- Carries the insides of a 7 g vibrating cat toy. Datum: floor under the tail, x forward, z up.
- Cell, 11.6 × 5.4 mm, on edge across x 13.9, z 8.8; enters from below.
- Two contacts, 4.8 mm wide, 5.2 over barbs: backs y ±3.55, feet z 7.4.
- Switch, 8.5 × 3.7 mm, across x 23.1, face down at z 6.5; its knob takes 10 N and needs a 5 × 2.5 mm slot.
- Motor in a 4.9 mm square rubber sleeve: from x 27.9, axis z 8.6, can 8 ±0.2 mm long. Its weight, radius 2.25, starts at x 37.5 and pulls 0.15 N.
- Door below z 6.4, behind x 20.9; its tongue, 6.2 mm wide, hooks 1.1 mm over the belly. Its 1.4 mm screw at x 6.5 threads from z 9 to 12.2.
- Upper shell: seam at z 10.6.
- Soft cover: four 2.8 × 1 mm eyes under the seam, at (3.45, 0), (34.5, ±3.95), (41.8, 0).
- 300,000 a year.

Switch, contacts and motor go in from above, so the shell is an open tub with a straight pull, injection moulded in ABS. Walls are 1 mm. The switch's pocket is 8.7 mm long, which with its end walls makes the waist 11 mm wide.

Two cradle ribs leave about 4.8 mm for the 4.9 mm sleeve, so the motor can't rattle. Stops 8.3 mm apart admit the longest can, and the front one is hollowed to stay 0.5 mm clear of the weight, even with the can back on the rear stops.

The contacts' slots are 5 mm wide, so each barb bites 0.1 mm. The screw gets a 3 mm boss with a 1.1 mm pilot hole.

Pegs of 1.2 mm rise through the cover's eyes, which lie in notches 1 mm deep. Three of the pegs run on to press into the upper shell. A lip 0.6 mm high, set in 0.5 mm from the edge, locates that shell and gives the cement a lap.

CAD program (CadQuery, mm):

```python
"""Lower shell."""

import math
import cadquery as cq

BELLY_Z = 4
DECK_Z = 6.4  # seam between door and lower shell
FLANGE_Z = 9.6
SEAM_Z = 10.6  # seam between the shells, and the cover's ledge
WALL = 1
RIB = 0.95  # at the tip: as thin as will fill in ABS
RIB_DRAFT = 0.6
FIT = 0.2  # clearance between two mouldings, or across a moulded pocket
PLAY = 0.05
LEAD_IN = 0.3
OVERRUN = 20  # cutters and ribs run out this far
HEAD_X = 37.6  # the crown
WAIST_X = 21
WAIST_Y = 5.45
DOOR_X = 20.9  # the belly's edge ahead of the door
TUB_SIDE = [(2.3, 0), (6.8, 4.5), (WAIST_X, WAIST_Y), (25.5, WAIST_Y), (37.5, 4.3), (38, 4.9)]
TUB_NOSE = [(40.6, 4.7), (43.4, 3.2), (43.9, 0)]
TUB_CORNERS = (1.2, 6, 1.8)  # radii at tail, cheek and nose
THROAT_R = 0.4  # both edges of the step from throat to cheek
TUB_DRAFT = 1.5
NOSE_RAKE = 8
CHEEK_CUT = [(37, 4.2), (44, 3.1)]  # foot of the chamfer under the cheek
CHEEK_LEAN = 30
BELLY_BREAK = (0.25, 0.4)  # the belly's edge: inward and upward
FLANGE_SIDE = [(1.8, 1.6), (3, 2.9), (5.1, 4.1), (7, 4.7), (WAIST_X, 5.5), (26, 5.5), (34.4, 5.2), (36.4, 6.4), (39.2, 6), (42.4, 4.5), (44, 2.4)]
FLANGE_R = 1.4
FLOOR_Z = BELLY_Z + 1.2
TONGUE_W = 6.2
SCREW_X = 6.5
SCREW_L = 7
SHANK_L = 3.8
SCREW_SEAT_Z = 5.2
PILOT_D = 1.1
PILOT_Z = SCREW_SEAT_Z + SHANK_L
CLEAR_D = 1.5
BOSS_D = 3
BOSS_TOP = SCREW_SEAT_Z + SCREW_L
CELL_D = 11.6
CELL_H = 5.4
CELL_X = 13.9
BAY_L = CELL_D + FIT
BAY_W = CELL_H + 0.3
STRIP_T = 0.15
CONTACT_W = 4.8
CONTACT_Y = 3.55  # the plate's back
CONTACT_Z = DECK_Z + WALL
LEAF_W = 2
LEAF_GAP = 0.3
BARB = 0.2
BARB_BITE = 0.1
SLOT_T = 0.25
SLOT_GRIP = 0.3  # of each post, behind the dovetail
WINDOW = (LEAF_W + 2 * LEAF_GAP, 2 * (CONTACT_Y + 0.35))  # through the deck, for both leaves
ARM_H = 3.6  # an arm takes each contact forward out of the bay, so that no lead or solder lies beside the cell
ARM_W = 1
FENCE_TOP = CONTACT_Z + ARM_H + ARM_W  # the bay's front wall rises between the arms, and keeps them off the cell
SWITCH_X = 23.1
KNOB_Z = 1.5
KNOB_L = 5
KNOB_ALONG = 2
KNOB_ACROSS = 1.5
KNOB_PLAY = 0.5  # all round, in the 2.5 x 5 slot that the switch's maker asks for
SWITCH_TRAVEL = 2
SWITCH_L = 8.5
SWITCH_W = 3.7
SWITCH_SEAT_Z = KNOB_Z + KNOB_L
SWITCH_LEDGE_Y = (TONGUE_W + FIT) / 2
SWITCH_SEATS = (0.9, 3.5)  # the rear seat's front and the front seat's middle, from the belly's edge
MOTOR_X = 27.9  # rear face
MOTOR_Z = 8.6
CAN_L = 8
MOTOR_L = 11.6
BUSH_D = 2.1
WEIGHT_R = 2.25
WEIGHT_L = 2
SLEEVE_W = 4.9
SQUEEZE = 0.05  # on each flat as moulded; stretched on the can it is 0.08, a sixth of the wall, and lifts the upper shell with under 3 N
CRADLE_X = (MOTOR_X + 1.4, MOTOR_X + CAN_L - 1.4)
CAN_PLAY = (0.25, 0.05)  # to the rear and the front stop, which take a can at the top of its maker's 8 +-0.2
WEIGHT_CLEAR = 0.5  # the front stop is hollowed to leave the weight this much, with the can on the rear stops
REAR_STOP_Y = 1.3
REAR_STOP_TOP = MOTOR_Z - 0.5  # under the leads
SEAM_LAND = 0.5  # outside the lip
SEAM_LIP_H = 0.6
SEAM_LIP_X = (6, 42.2)
SEAM_LIP_DRAFT = 5  # which also leads the upper shell on
PEG_D = 1.2
TAIL_PEG = (3.45, 0, 180, 2)  # x, y, the way to the rim, and height above the seam
NECK_PEGS = [(CRADLE_X[1], s * 3.95, s * 90, 1.5) for s in (1, -1)]
NOSE_PEG = (41.8, 0, 0, 1)
PRESSED_PEGS = [TAIL_PEG, *NECK_PEGS]
PEGS = [*PRESSED_PEGS, NOSE_PEG]
EYE_D = 2.8
EYE_REACH = 3
TAIL_EYE_X = 2.7  # behind this the eye is as wide as the tail
MIN_Z = (True, True, False)
UP = cq.Vector(0, 0, 1)


def tan(degrees):
    return math.tan(math.radians(degrees))


def flipped(points):
    """The other half of a plan, running back."""
    return [(x, -y) for x, y in reversed(points) if y]


def at(x, y, z):
    """A level workplane."""
    return cq.Workplane("XY", origin=(x, y, z))


def cone(x, y, z, bottom_r, top_r, height):
    return cq.Solid.makeCone(bottom_r, top_r, height, cq.Vector(x, y, z))


def rounded_plan(z, side, radii, inset=0):
    """A symmetrical outline at height z, moved in by the inset and then rounded to the radii."""
    corners = [(cq.Vector(x, y, 0), r) for (x, y), r in zip(side, radii)]
    corners += [(cq.Vector(p.x, -p.y, 0), r) for p, r in reversed(corners) if p.y]
    corners.reverse()
    arcs = []
    for i, (p, r) in enumerate(corners):
        before = (p - corners[i - 1][0]).normalized()
        after = (corners[(i + 1) % len(corners)][0] - p).normalized()
        half_turn = before.getAngle(after) / 2
        corner = p + UP.cross(before + after).normalized() * (inset / math.cos(half_turn))
        reach = r * math.tan(half_turn)
        middle = corner + (after - before).normalized() * (r / math.cos(half_turn) - r)
        arcs.append((r, corner - before * reach, middle, corner + after * reach))
    plan = at(0, 0, z).moveTo(arcs[-1][3].x, arcs[-1][3].y)
    for r, start, middle, end in arcs:
        plan = plan.lineTo(start.x, start.y)
        if r:
            plan = plan.threePointArc((middle.x, middle.y), (end.x, end.y))
    return plan.close()


def ruled_loft(*plans):
    return cq.Workplane(obj=cq.Solid.makeLoft([plan.val() for plan in plans], True))


def flange_plan(z, inset=0):
    """The lower shell's top, which closes head and tail from below."""
    return rounded_plan(z, FLANGE_SIDE, [FLANGE_R - inset] * len(FLANGE_SIDE), inset)


def seam_lip(gap=0):
    """The lip along the seam, which stops short of the cover's eyes; with a gap, the rebate for it."""
    high = SEAM_LIP_H + gap
    return (
        ruled_loft(flange_plan(SEAM_Z, SEAM_LAND - gap), flange_plan(SEAM_Z + high, SEAM_LAND - gap + high * tan(SEAM_LIP_DRAFT)))
        .cut(flange_plan(SEAM_Z, WALL + 2 * gap).extrude(high))
        .intersect(at(sum(SEAM_LIP_X) / 2, 0, SEAM_Z).box(SEAM_LIP_X[1] - SEAM_LIP_X[0] + 4 * gap, OVERRUN, OVERRUN))
        .cut(at(NECK_PEGS[0][0], 0, SEAM_Z).box(EYE_D + WALL - 4 * gap, OVERRUN, OVERRUN))
    )


def eyes(gap=0):
    """The cover's four eyes, each on a tab from the rim; with a gap, their notches in the lower shell. The holes are left for the pegs."""
    height = SEAM_Z - FLANGE_Z
    tabs = at(TAIL_EYE_X + gap - EYE_REACH / 2, 0, FLANGE_Z).box(EYE_REACH, 3 * EYE_D, height, centered=MIN_Z)
    for x, y, way, _ in PEGS:
        tabs = tabs.union(
            at(x, y, FLANGE_Z)
            .transformed(rotate=(0, 0, way))
            .center(EYE_REACH / 2, 0)
            .slot2D(EYE_REACH + EYE_D + 2 * gap, EYE_D + 2 * gap)
            .extrude(height)
        )
    return tabs.cut(at(0, 0, FLANGE_Z).pushPoints([peg[:2] for peg in PEGS]).circle(PEG_D / 2).extrude(height))


def tub_plan(z, inset=0):
    """The lower shell at height z: pointed tail, waist, throat, and the cheeks round the weight."""
    lean, rake = (FLANGE_Z - z) * tan(TUB_DRAFT), (FLANGE_Z - z) * tan(NOSE_RAKE)
    side = [(x + lean, y - lean if y else 0) for x, y in TUB_SIDE]
    nose = [(x - rake * share, y - lean if y else 0) for (x, y), share in zip(TUB_NOSE, (0.5, 1, 1))]
    tail_r, cheek_r, nose_r = (r - inset for r in TUB_CORNERS)
    throat = (THROAT_R + inset, THROAT_R - inset) if inset < THROAT_R else (0, 0)
    return rounded_plan(z, side + nose, [tail_r, tail_r, 0, 0, *throat, cheek_r, nose_r, nose_r], inset)


def flared(x, z, length, width, draft):
    """A pocket from height z up to the seam, where it is widest."""
    high = SEAM_Z - z
    spread = 2 * high * tan(draft)
    return at(x, 0, z).rect(length, width).workplane(offset=high).rect(length + spread, width + spread).loft(ruled=True)


def lower_outside():
    outside = ruled_loft(tub_plan(BELLY_Z, BELLY_BREAK[0]), tub_plan(BELLY_Z + BELLY_BREAK[1]), tub_plan(FLANGE_Z))

    # chamfers under the cheeks
    (x0, y0), (x1, y1) = CHEEK_CUT
    along = cq.Vector(x1 - x0, y1 - y0, 0)
    cheek = (
        cq.Workplane(cq.Plane(origin=(x0, y0, BELLY_Z), xDir=UP.cross(along), normal=along))
        .polyline([(-WALL * tan(CHEEK_LEAN), -WALL), (3 * WALL, -WALL), (3 * WALL, 3 * WALL / tan(CHEEK_LEAN))])
        .close()
        .extrude(along.Length)
    )
    outside = outside.cut(cheek).cut(cheek.mirror("XZ"))
    outside = outside.union(flange_plan(FLANGE_Z).extrude(SEAM_Z - FLANGE_Z))

    # the door's place
    outside = outside.cut(cq.Workplane("XY").box(DOOR_X, OVERRUN, DECK_Z, centered=(False, True, False)))

    # lead-in of the cell bay
    outside = outside.cut(
        at(CELL_X, 0, DECK_Z).rect(BAY_L + LEAD_IN, BAY_W + LEAD_IN).extrude(LEAD_IN, taper=math.degrees(math.atan(0.5)))
    )
    outside = outside.cut(at(CELL_X, 0, DECK_Z).box(*WINDOW, LEAD_IN, centered=MIN_Z))

    # clearance and pilot hole for the door screw
    clear_h = PILOT_Z - LEAD_IN - DECK_Z
    outside = outside.cut(cone(SCREW_X, 0, DECK_Z, (CLEAR_D + PLAY) / 2, CLEAR_D / 2, clear_h))
    # it is open toward the bay, where a wall would be too thin to fill
    outside = outside.cut(
        at(SCREW_X, 0, DECK_Z).box(CELL_X - BAY_L / 2 - SCREW_X + PLAY, PILOT_D + FIT, clear_h, centered=(False, True, False))
    )
    outside = outside.cut(at(SCREW_X, 0, DECK_Z).circle(PILOT_D / 2).extrude(SEAM_Z - DECK_Z))
    outside = outside.cut(cone(SCREW_X, 0, DECK_Z, (CLEAR_D + LEAD_IN) / 2, CLEAR_D / 2, LEAD_IN))
    return outside.cut(cone(SCREW_X, 0, PILOT_Z - LEAD_IN, CLEAR_D / 2, PILOT_D / 2, LEAD_IN))


def lower_room():
    """The hollow of the lower shell with its openings and notches, less deck, ribs and bosses."""
    deep, bay_front, slot_w = SEAM_Z - FLOOR_Z, CELL_X + BAY_L / 2, CONTACT_W + 2 * (BARB - BARB_BITE)
    switch_front, root = SWITCH_X + (SWITCH_W + FIT) / 2, RIB + 2 * deep * tan(RIB_DRAFT)

    half, seat = SLEEVE_W / 2 - SQUEEZE, MOTOR_Z - SLEEVE_W / 2 + SQUEEZE
    side = [(half - PLAY / 2, seat), (half + PLAY / 2, FLANGE_Z - LEAD_IN), (half + LEAD_IN, FLANGE_Z)]
    cradle = (
        at(0, 0, FLOOR_Z)
        .pushPoints([(x, 0) for x in CRADLE_X])
        .rect(root, OVERRUN)
        .extrude(FLANGE_Z - FLOOR_Z, taper=RIB_DRAFT)
        .cut(cq.Workplane("YZ").polyline(side + [(-y, z) for y, z in side[::-1]]).close().extrude(HEAD_X))
    )

    # two ribs between switch and motor: their ends stop the switch and the motor's can
    stop_l = MOTOR_X - CAN_PLAY[0] - switch_front
    stop = (
        at(switch_front + stop_l / 2, REAR_STOP_Y, FLOOR_Z)
        .rect(stop_l, root)
        .extrude(REAR_STOP_TOP - FLOOR_Z, taper=RIB_DRAFT)
        .faces(">Z")
        .edges("|Y")
        .chamfer(LEAD_IN)
    )

    room = ruled_loft(tub_plan(FLOOR_Z, WALL), tub_plan(SEAM_Z, WALL))
    # deck over the door
    room = room.cut(cq.Workplane("XY").box(DOOR_X, OVERRUN, CONTACT_Z, centered=(False, True, False)))
    room = room.cut(
        at(0, 0, CONTACT_Z)
        .moveTo((bay_front + DOOR_X) / 2, 0)  # wall between cell and switch
        .rect(DOOR_X - bay_front, OVERRUN)
        .moveTo(SCREW_X, 0)  # screw boss
        .circle(BOSS_D / 2 + 3 * PLAY)
        .pushPoints([(CELL_X, s * (BAY_W / 2 + WALL * 1.5)) for s in (1, -1)])  # seats of the contacts
        .rect(slot_w + 2 * (RIB + PLAY), WALL * 3)
        .extrude(deep, taper=RIB_DRAFT)
    )
    for way in (135, 225):  # a rib from the boss to each side of the tail, which is hollow
        room = room.cut(
            at(SCREW_X, 0, CONTACT_Z)
            .transformed(rotate=(0, 0, way))
            .center(BOSS_D / 2, 0)
            .rect(BOSS_D, root)
            .extrude(FLANGE_Z - CONTACT_Z, taper=RIB_DRAFT)
        )

    dovetail = [(CONTACT_W / 2 - SLOT_GRIP, BAY_W / 2 - PLAY), (slot_w / 2, CONTACT_Y - SLOT_T), (slot_w / 2, CONTACT_Y)]
    dovetail += [(-x, y) for x, y in dovetail[::-1]]
    room = room.union(at(CELL_X, 0, CONTACT_Z).polyline(dovetail + flipped(dovetail)).close().extrude(SEAM_Z - CONTACT_Z))

    # the cell comes in through the deck
    room = room.union(flared(CELL_X, DECK_Z + LEAD_IN, BAY_L, BAY_W, RIB_DRAFT))
    room = room.union(flared(CELL_X, DECK_Z + LEAD_IN, *WINDOW, RIB_DRAFT))
    # lead-in of the contacts' slots
    room = room.union(flared(CELL_X, SEAM_Z - LEAD_IN, slot_w, 2 * CONTACT_Y, 30))

    # seats of the switch; the rear pair also guides the door's tongue
    rear_l = SWITCH_SEATS[0] + WALL / 2
    seat_y = SWITCH_LEDGE_Y + WALL
    room = room.cut(
        at(0, 0, FLOOR_Z)
        .pushPoints([(DOOR_X + SWITCH_SEATS[0] - rear_l / 2, s * seat_y) for s in (1, -1)])
        .rect(rear_l, 2 * WALL)
        .pushPoints([(DOOR_X + SWITCH_SEATS[1], s * seat_y) for s in (1, -1)])
        .rect(root, 2 * WALL)
        .extrude(deep, taper=RIB_DRAFT)
    )
    for z, draft in ((SWITCH_SEAT_Z, RIB_DRAFT), (SEAM_Z - LEAD_IN, 20)):  # the switch's pocket, and its lead-in
        room = room.union(flared(SWITCH_X, z, SWITCH_W + FIT, SWITCH_L + FIT, draft))
    room = room.cut(cradle).cut(stop).cut(stop.mirror("XZ"))

    # stop ahead of the motor
    room = room.cut(
        at(MOTOR_X + CAN_L + CAN_PLAY[1] + RIB / 2, 0, FLOOR_Z)
        .box(RIB, OVERRUN, MOTOR_Z - BUSH_D / 2 - LEAD_IN / 2 - FLOOR_Z, centered=MIN_Z)
    )
    # its hollow behind the weight
    room = room.union(
        cq.Workplane("YZ", origin=(MOTOR_X - CAN_PLAY[0] + MOTOR_L - WEIGHT_L - WEIGHT_CLEAR, 0, MOTOR_Z))
        .circle(WEIGHT_R + WEIGHT_CLEAR)
        .extrude(WEIGHT_CLEAR)
    )
    # rib from the nose peg to the nose
    room = room.cut(
        at(NOSE_PEG[0] + EYE_REACH / 2, NOSE_PEG[1], FLOOR_Z).rect(EYE_REACH, root).extrude(FLANGE_Z - FLOOR_Z, taper=RIB_DRAFT)
    )
    for x, y, _, _ in PEGS:
        room = room.cut(cone(x, y, FLOOR_Z, PEG_D / 2 + PLAY, PEG_D / 2, FLANGE_Z - FLOOR_Z))
        room = room.cut(at(x, y, FLOOR_Z).circle(PEG_D / 2).extrude(deep))
    room = room.union(eyes(2 * PLAY))

    # slot for the knob
    return room.union(
        at(SWITCH_X, 0, BELLY_Z)
        .box(KNOB_ACROSS + 2 * KNOB_PLAY, KNOB_ALONG + SWITCH_TRAVEL + 2 * KNOB_PLAY, FLOOR_Z - BELLY_Z, centered=MIN_Z)
        .edges("|Z")
        .fillet(KNOB_PLAY)
    )


def lower_top():
    """What stands above the seam: the lip, the pegs, the screw's boss and the bay's front wall."""
    bay_front = CELL_X + BAY_L / 2
    top = (
        at((bay_front + DOOR_X) / 2, 0, SEAM_Z)
        .rect(WALL, 2 * (CONTACT_Y - STRIP_T - PLAY))
        .extrude(FENCE_TOP - SEAM_Z, taper=RIB_DRAFT)
        .faces(">Z")
        .edges("|X")
        .chamfer(LEAD_IN)
    )
    top = top.union(at(SCREW_X, 0, SEAM_Z).circle(BOSS_D / 2).circle(PILOT_D / 2).extrude(BOSS_TOP - SEAM_Z))
    top = top.union(seam_lip())
    for x, y, _, height in PEGS:
        top = top.union(at(x, y, SEAM_Z).circle(PEG_D / 2).extrude(height).faces(">Z").edges().chamfer(FIT))
    return top


result = lower_outside().cut(lower_room()).union(lower_top())
```
